The drip tray of our trolley has walls of 2 mm sheet. Their upper edges are sharp and soft, and people lean on them with up to 300 N. Design the edging for the two long sides.

Each long wall stands between two corner posts, 25 mm square, whose facing sides are 1,850 mm apart. The post tops set the tray's top plane, and their outer sides set its outline; stay inside both. The wall can be set in from the outline, and cut lower than the top plane, by up to 5 mm. A deck holds it 70 mm below the top.

The tray is zinc-coated in a bath as one piece, so nothing may trap liquid. We build 12 trays a year, which makes 24 edgings.

A flat bar lies on the sheet's edge and covers it from above. I choose 25 × 3 in S235: it is as wide as the posts, so its top and its outer edge run on flush from post to post. It is sawn 1,850 long and welded to both posts, and to the sheet with 20 mm of weld every 150 mm.

The wall's square upper edge sits 3 mm below the top plane and 3 mm inside the outline, within the 5 mm allowed. The welds to the sheet lie outside, under the flat's 3 mm overhang. A hand then meets a flat 25 mm ledge.

Alone across 1.85 m, the flat would bow by 12 to 48 mm under 300 N, depending on how stiff its ends are. The welds to the sheet see to it that it isn't alone, whether the push is inward or outward, because the deck supports the sheet 70 mm below; the flat's job is to spread the push along the sheet. Even if only 300 mm of sheet shared the push, 300 N at 70 mm would bend it to 105 MPa, under half of what mild steel bears.

An angle of 25 × 25 × 3 would also back the sheet from outside, but it fails in the zinc bath. Its outside leg overlaps the sheet by 21 mm over 1,850 mm, about 390 cm², with a slit of 1 mm at most. Pickling acid stays in there, spits in the hot zinc and later weeps out as rust.

The flat touches the sheet only along its 2 mm thickness. Between the welds that seam is open on both sides, so it rinses out.

CAD program (CadQuery, mm):

```python
"""Side rim, drawn upside down: z runs down from the tray's top plane, y inward from its outline, and x = 0 is midway between the posts."""

import cadquery as cq

TRAY_Y = (-1080, 820)
LEG_W = 25
RIM_T = 3


def clear_span(span):
    """Between the corner posts, about the middle."""
    return span[1] - span[0] - 2 * LEG_W


# a flat: a leg down the sheet would trap acid
result = cq.Workplane("XY").box(clear_span(TRAY_Y), LEG_W, RIM_T, centered=(True, False, False))
```
